This wheel takes drive from a small pinion and passes it to a steel pinion on its own axis, 4:1 down. A fixed hood stands in its middle. All heights are above the gearbox deck, in mm.

- Driver: 9 teeth, module 0.3, 20°, shifted +0.5, tip 3.54, 6.75 away, z 1.55 to 3.4. Under load the gears may part by 0.1.
- Below, a wheel on the driver's axis ends at z 1.55.
- Hood: 5.1 diameter to z 2.25, a 45° cone to 3.1 diameter, then straight to z 5.2.
- Driven pinion: 9 teeth, module 0.3, 25°, shifted +0.5, shortened to 3.0 diameter from z 5.25 to 6.45.
- Driver's axis above z 3.45: a 6.68 gear; above z 6.95: an 11.1 wheel.
- Housing: 5.8 from this axis.
- 0.060 N·m at stall, 900 rpm, greased.
- 50,000 a year.

The driver meshes low down and the driven pinion starts above the hood, so the wheel is shaped like a hat: a toothed brim 1.0 mm thick and a crown that rises to 4.45 mm above the brim's underside. It is turned from 7075-T6, hobbed, broached and hard anodised.

The crown is 6.3 mm across. That clears the 6.68 mm gear beside it by 0.26 mm, and lies inside the tooth roots, so the hob passes over it. Its 3.8 mm bore leaves 0.35 mm round the hood's top. The mouth opens to 5.5 mm and follows the hood's cone.

The 36 teeth are shifted in by 0.4 module, for a tip diameter of 11.16 mm. With the gears parted by 0.1 mm the contact ratio is still about 1.1, so drive is never lost between teeth. The crown's 1.2 mm top has a toothed hole, which grips the pinion's shortened teeth by 0.02 mm once anodised. Anodising grows 0.0125 mm on each face, so a hole broached to 2.98 mm over the tips would grip by 0.045 mm, enough to make the crown yield. The hole is therefore broached 0.025 mm wider, across tips and flanks alike: 3.005 mm over the tips.

CAD program (build123d, mm):

```python
"""Second wheel. The origin lies on its axis in the brim's underside, 2.0 above the deck; DECK_BUSH_Z and the heights worked out from it count from 16.0 below the deck."""

import math
from build123d import *

LEAD_IN = 0.2
STAGES = [(0.3, 7, 40, 0.8), (0.3, 9, 36, 1.0), (0.3, 9, 36, 2.6), (0.4, 14, 31, 3.0)]
PRESSURE_ANGLES = [25, 20, 25, 25]
SHIFT = 0.5
WHEEL_SHIFTS = [-0.5, -0.4, -0.5, -0.5]
BACKLASHES = [0.08, 0.06, 0.04, 0.075]  # once anodised; wide at the motor, which must never bind, and at the output, whose ball bearings don't yield to run-out
ANODISING = 0.025  # half of it grows outward on each flank
THINNING = [backlash + ANODISING + 2 * m * (SHIFT + shift) * math.tan(math.radians(angle))  # all comes off the wheels' teeth
            for (m, *_), backlash, shift, angle in zip(STAGES, BACKLASHES, WHEEL_SHIFTS, PRESSURE_ANGLES)]
FACES = [stage[3] for stage in STAGES]
WHEEL_D = [m * (wheel + 2 + 2 * shift) for (m, _, wheel, _), shift in zip(STAGES, WHEEL_SHIFTS)]
GRIP = 0.02
ROOT_FILLET = 0.4  # in modules: the height of the fillet that the hob leaves at the foot of a tooth
BUSH_FLANGE_T = 0.2
DECK_BUSH_Z = 16.5
END_PLAY, GEAR_GAP, TOOTH_EDGE = 0.05, 0.45, 0.1
WHEEL_Z = [DECK_BUSH_Z + BUSH_FLANGE_T + END_PLAY]  # undersides of the four wheels
WHEEL_Z.append(WHEEL_Z[0] + FACES[0] + GEAR_GAP)
THIRD_Z = WHEEL_Z[1] + FACES[1] + GEAR_GAP
GEAR_TOP = THIRD_Z + FACES[3]
WHEEL_Z += [GEAR_TOP + GEAR_GAP + END_PLAY, THIRD_Z]
TRAIN_TOP = WHEEL_Z[2] + FACES[2] + TOOTH_EDGE  # the pinions' ends take the thrust, clear of the third wheel
HAT_D, HAT_BORE, HAT_T, HAT_MOUTH, HAT_MOUTH_L = 6.3, 3.8, 1.2, 5.5, 0.45  # the second wheel's crown, over the hood
HAT_Z = GEAR_TOP - HAT_T
PINIONS = {
    1: (THIRD_Z - END_PLAY - WHEEL_Z[0], 3.0, FACES[0]),
    2: (TRAIN_TOP - END_PLAY - HAT_Z, 3.0, HAT_T),
    3: (TRAIN_TOP - THIRD_Z, 5.8, FACES[2] + TOOTH_EDGE),
}
UP = (Align.CENTER, Align.CENTER, Align.MIN)


def level(z):
    return Plane.XY.offset(z)


def polar(r, angle):
    return (r * math.cos(angle), r * math.sin(angle))


def flank(stage, teeth, shift, tip_d, thinning=0.0, relief=0.0):
    """One involute flank from root to tip, as (radius, angle from the tooth's middle). With a relief, it starts that many modules above the root."""
    module, alpha = STAGES[stage][0], math.radians(PRESSURE_ANGLES[stage])
    base, root = module * teeth / 2 * math.cos(alpha), module * (teeth / 2 - 1.25 + shift + relief)
    half = (math.pi / 2 + 2 * shift * math.tan(alpha) - thinning / module) / teeth + math.tan(alpha) - alpha
    start = max(base, root)
    points = []
    for r in (start, start + 0.4 * (tip_d / 2 - start), tip_d / 2):
        roll = math.acos(base / r)
        points.append((r, half - math.tan(roll) + roll))
    return [(root, half)] + points if root < base else points


def toothed(teeth, side):
    """The face of a gear with the given flank, a tooth on +x."""
    pitch = 2 * math.pi / teeth
    with BuildSketch(mode=Mode.PRIVATE) as gear:
        with BuildLine():
            for k in range(teeth):
                at = k * pitch
                rising, falling = ([polar(r, at + way * a) for r, a in side] for way in (-1, 1))
                for points in (rising, falling):
                    ThreePointArc(points[-3:])
                    if len(points) > 3:
                        Line(points[:2])
                ThreePointArc(rising[-1], polar(side[-1][0], at), falling[-1])
                ThreePointArc(falling[0], polar(side[0][0], at + pitch / 2), polar(side[0][0], at + pitch - side[0][1]))
        make_face()
    return gear.sketch


def wheel_face(stage):
    teeth = STAGES[stage][2]
    return toothed(teeth, flank(stage, teeth, WHEEL_SHIFTS[stage], WHEEL_D[stage], THINNING[stage]))


def wheel_phase(stage):
    """How far a wheel is turned to mesh. Pinions stand with a tooth on +x; the second wheel's pinion lies on its -x side, the others' on their +x side."""
    _, pinion_teeth, wheel_teeth, _ = STAGES[stage]
    meets_tooth = stage == 1 or pinion_teeth % 2 == 0
    if not meets_tooth:
        return 0
    return 180 if wheel_teeth % 2 else 180 / wheel_teeth


def socket_outline(gear):
    """The toothed hole in a gear's wheel, once anodised a press fit on the shortened teeth of its pinion: it follows their round tips, and clears their root fillets."""
    teeth, grip = STAGES[gear][1], GRIP - ANODISING  # as broached; the layer grows into the hole from all sides
    side = flank(gear, teeth, SHIFT, PINIONS[gear][1] - grip, grip, ROOT_FILLET + ANODISING / 2 / STAGES[gear][0])
    tooth = [(r, -a) for r, a in side] + [(side[-1][0], 0)] + side[::-1]
    return [polar(r, 2 * math.pi * k / teeth + a - math.radians(wheel_phase(gear - 1))) for k in range(teeth) for r, a in tooth]


def turned(profile):
    """The half section (radius, height) of a round piece, to be revolved about z."""
    with BuildSketch(Plane.XZ, mode=Mode.PRIVATE) as section:
        Polygon(*profile, align=None)
    return section.sketch


def hat_mouth():
    """The mouth of the second wheel's hollow, which follows the hood."""
    return [(HAT_MOUTH / 2, 0), (HAT_MOUTH / 2, HAT_MOUTH_L), (HAT_BORE / 2, HAT_MOUTH_L + (HAT_MOUTH - HAT_BORE) / 2)]


crown = HAT_Z - WHEEL_Z[1]
with BuildPart() as wheel:
    extrude(wheel_face(1), amount=FACES[1])
    Cylinder(HAT_D / 2, crown + HAT_T, align=UP)
    chamfer(wheel.edges().group_by(Axis.Z)[-1], LEAD_IN)
    revolve(turned([(0, 0), *hat_mouth(), (HAT_BORE / 2, crown), (0, crown)]), Axis.Z, mode=Mode.SUBTRACT)
    with BuildSketch(level(crown)):
        Polygon(*socket_outline(2), align=None)
    extrude(amount=HAT_T, mode=Mode.SUBTRACT)

result = wheel.part
```
